- The fixed internal gear of a three-stage planetary gearbox in a boat autopilot's drive.
- Planets: 21 teeth, module 0.5, 20°, profile shift −0.15, turning on a radius of 9 mm. Suns have 15 teeth.
- From the motor-side floor, the planets run at 0.4 to 5.4, 8.9 to 13.9 and 17.4 to 22.4 mm. Discs of 27 mm must pass in from one end.
- The gear is clamped between that floor and a shoulder at 28.3 mm, in seats of 41.5 mm at both ends.
- Four M3 screws pass at radius 18.7, at 45°, 135°, 225° and 315°.
- Two 3 mm dowels stop it turning, both at radius 18.7 and 29°. One enters 4.2 mm from the floor's side, the other 6 mm from the shoulder's.
- Reaction at peak: 4.8 N m, all to the shoulder's side. Greased and sealed.
- 5,000 a year.

Tooth count follows from the mesh: 15 + 2 × 21 = 57. All stages share it, so one gear 28.3 mm long serves all three, and nothing has to be aligned between stages.

I press it from steel powder. The outline, 41.35 mm across, then costs nothing extra, and screws and dowels get slots open to the rim: four of 3.4 mm and one of 3.1, in which both dowels stand. Closed holes would leave walls under 1 mm outside the screws. Between slots and tooth roots 2.2 mm of metal remain.

Teeth this fine don't press evenly over such a length, so they are broached in one stroke afterwards. Their tips lie on 27.6 mm, which lets the 27 mm discs drop through.

The dowel on the shoulder's side takes 4,800 / 18.7 = 257 N. Over 6 × 3 mm that is 14 MPa, even without the screws' friction. A film of oil guards the steel until it is greased.

CAD program (CadQuery, mm):

```python
"""Ring gear."""

from math import acos, cos, degrees, pi, radians, sin, tan
import cadquery as cq

TIE_R = 18.7
TIE_ANGLES = (45, 135, 225, 315)
M3_CLEAR = 3.4
DOWEL_ANGLE = 29
DOWEL_SLOT = 3.1
MODULE, PRESSURE_ANGLE, SHIFT, BACKLASH = 0.5, 20, 0.15, 0.04
SUN_TEETH = 15
PLANET_TEETH = 21
RING_TEETH = SUN_TEETH + 2 * PLANET_TEETH
RING_D = 41.35
RING_TIP_D = 27.6
RING_L = 28.3


def polar(r, angle):
    return r * cos(radians(angle)), r * sin(radians(angle))


def gear_outline(teeth, shift, thinner, root_r, tip_r):
    """Involute teeth, the first one on +x."""
    pitch_r, pressure = MODULE * teeth / 2, radians(PRESSURE_ANGLE)
    base_r = pitch_r * cos(pressure)
    thick = MODULE * (pi / 2 + 2 * shift * tan(pressure)) - thinner
    radii = (root_r, root_r + 0.4 * (tip_r - root_r), tip_r)
    foot, middle, tip = [
        degrees(thick / (2 * pitch_r) + tan(pressure) - pressure - tan(acos(base_r / r)) + acos(base_r / r))
        for r in radii
    ]
    middle_r = radii[1]
    step = 360 / teeth
    outline = cq.Workplane("XY").moveTo(*polar(root_r, -foot))
    for at in (k * step for k in range(teeth)):
        outline = (
            outline.threePointArc(polar(middle_r, at - middle), polar(tip_r, at - tip))
            .threePointArc(polar(tip_r, at), polar(tip_r, at + tip))
            .threePointArc(polar(middle_r, at + middle), polar(root_r, at + foot))
            .threePointArc(polar(root_r, at + step / 2), polar(root_r, at + step - foot))
        )
    return outline.close()


def ring_blank():
    return (
        cq.Workplane("XY")
        .circle(RING_D / 2)
        .extrude(RING_L)
        .polarArray(TIE_R + M3_CLEAR / 2, TIE_ANGLES[0], 360, len(TIE_ANGLES))
        .slot2D(2 * M3_CLEAR, M3_CLEAR)
        .cutBlind(RING_L)
        .polarArray(TIE_R + DOWEL_SLOT / 2, DOWEL_ANGLE, 360, 1)  # both dowels stand in this slot
        .slot2D(2 * DOWEL_SLOT, DOWEL_SLOT)
        .cutBlind(RING_L)
    )


def ring_gaps():
    return gear_outline(RING_TEETH, -SHIFT, -BACKLASH, RING_TIP_D / 2, MODULE * (RING_TEETH / 2 + 1.25 - SHIFT))


result = ring_blank().cut(ring_gaps().extrude(RING_L))
```
